The main bearing of a vacuum pump sits deep in an aluminium housing, against a lip on its front side. This piece holds it from the motor side.

Measured from the bearing's rear face toward the motor:
- The bearing's outer ring is 55 mm across and stands 0.3 mm out of its seat, so it can be clamped hard.
- The housing has an M58 × 1.5 thread from 2.7 to 10 mm.
- A 38 mm sleeve and the bearing's inner ring turn inside and must stay clear.
- It is fitted through the motor's 88 mm bore, about 180 mm down from the housing's open end.
- Load: allow 1,000 N toward the motor when the pump starts at atmospheric pressure.
- Surroundings: air, up to 70 °C.
- Quantity: 3,000 a year.

A threaded ring suits the given bore: it clamps all round and needs no room for screws beside the bearing. I turn it from S235, since the stresses are tiny.

The bore is 49 mm. The outer ring's corner takes about 1 mm all round, which leaves a flat face from 49 to 53 mm, 320 mm², so 1,000 N presses with 3 MPa. The turning sleeve is 5.5 mm away.

At 10 mm long the ring fills the thread, with 7.3 mm engaged. The bearing stands proud of its seat, so the ring meets the bearing before the housing's shoulder and clamps it. At 70 °C the aluminium has grown about 0.01 mm more than the steel between lip and thread, which can ease the clamp, so the ring must go in with medium-strength thread locker to keep it from unscrewing.

The only access is down a long bore, so the driver must be simple. One slot, 6 mm wide and 2.5 deep, is milled straight across the motor-side face for a long two-lug tool.

The model, in CadQuery:

```python
"""Lock ring: clamps the main bearing against the lip in its housing.

z = 0 is the motor-side face; z runs toward the bearing, whose rear face lies at z = 10.
"""

import cadquery as cq

LOCK_RING_M, LOCK_RING_BORE, LOCK_RING_L, LOCK_RING_SLOT = 58, 49, 10, (6, 2.5)


def tube(bore, d, length):
    return cq.Workplane("XY").circle(d / 2).circle(bore / 2).extrude(length)


# driver slot across the motor-side face
slot = (
    cq.Workplane("XY")
    .rect(LOCK_RING_M + 2, LOCK_RING_SLOT[0])
    .extrude(LOCK_RING_SLOT[1])
)

result = tube(LOCK_RING_BORE, LOCK_RING_M, LOCK_RING_L).cut(slot)
```
